Behind a robot's touch screen of about 6 kg, a steel box boom ends in this plate, which joins it to the screen's four M4 posts on a 100 × 100 mm square. From the square's centre, the boom's end covers 80 mm across and 63 up and down. Two steel struts, 20 mm wide and centred 27 mm to each side, come up from below to the boom's underside. Six leads of 3 to 4 mm leave the boom for the screen. When a visitor shoves the screen's lower end, the two lower posts pull on the plate with about 43 N each. 500 robots a year need one each; the plate shows from behind.

Boom and struts are welded on, so the plate is the same mild steel, laser cut flat and painted with them. At 124 mm square it leaves 12 mm beyond each screw's centre and gives the struts about 30 mm of seat below the boom.

The screws at ±50 mm lie 10 mm outside the boom's sides and 13 mm outside the struts, so a driver reaches all four from behind. That overhang is what bends: 43 N × 13 mm is 560 N mm, which over a 24 mm strip of 3 mm plate makes about 16 MPa.

A 42 mm hole in the middle lets the leads run from inside the boom straight into the screen, and no cable shows. It stays within the boom's outline, so the weld line is whole. The corners have an 8 mm radius, because hands can reach them.

The part in build123d (millimetres):

```python
"""Vesa plate."""

from build123d import *

VESA = 100
BOOM_WAY = 42
PLATE_T = 3
CLEAR = {3: 3.4, 4: 4.5, 5: 5.5, 6: 6.6, 8: 9}  # ISO 273, medium


def corners(pitch, at=(0, 0)):
    return [(at[0] + i * pitch[0] / 2, at[1] + j * pitch[1] / 2) for j in (-1, 1) for i in (1, -1)]


def both_sides(half):
    return [*half, *((-x, y) for x, y in reversed(half) if x)]


def rounded(points, radius):
    with BuildSketch(mode=Mode.PRIVATE) as outline:
        Polygon(*points, align=None)
        fillet(outline.vertices(), radius)
    return outline.sketch


def plate(outline, t, *holes):
    """A flat piece; holes: (diameter, places)."""
    with BuildPart(mode=Mode.PRIVATE) as flat:
        with BuildSketch():
            add(outline)
            for d, points in holes:
                with Locations(*points):
                    Circle(d / 2, mode=Mode.SUBTRACT)
        extrude(amount=t)
    return flat.part


def card(width, length, radius):
    return rounded(both_sides([(width / 2, -length / 2), (width / 2, length / 2)]), radius)


result = plate(card(VESA + 24, VESA + 24, 8), PLATE_T, (CLEAR[4], corners((VESA, VESA))), (BOOM_WAY, [(0, 0)]))
```
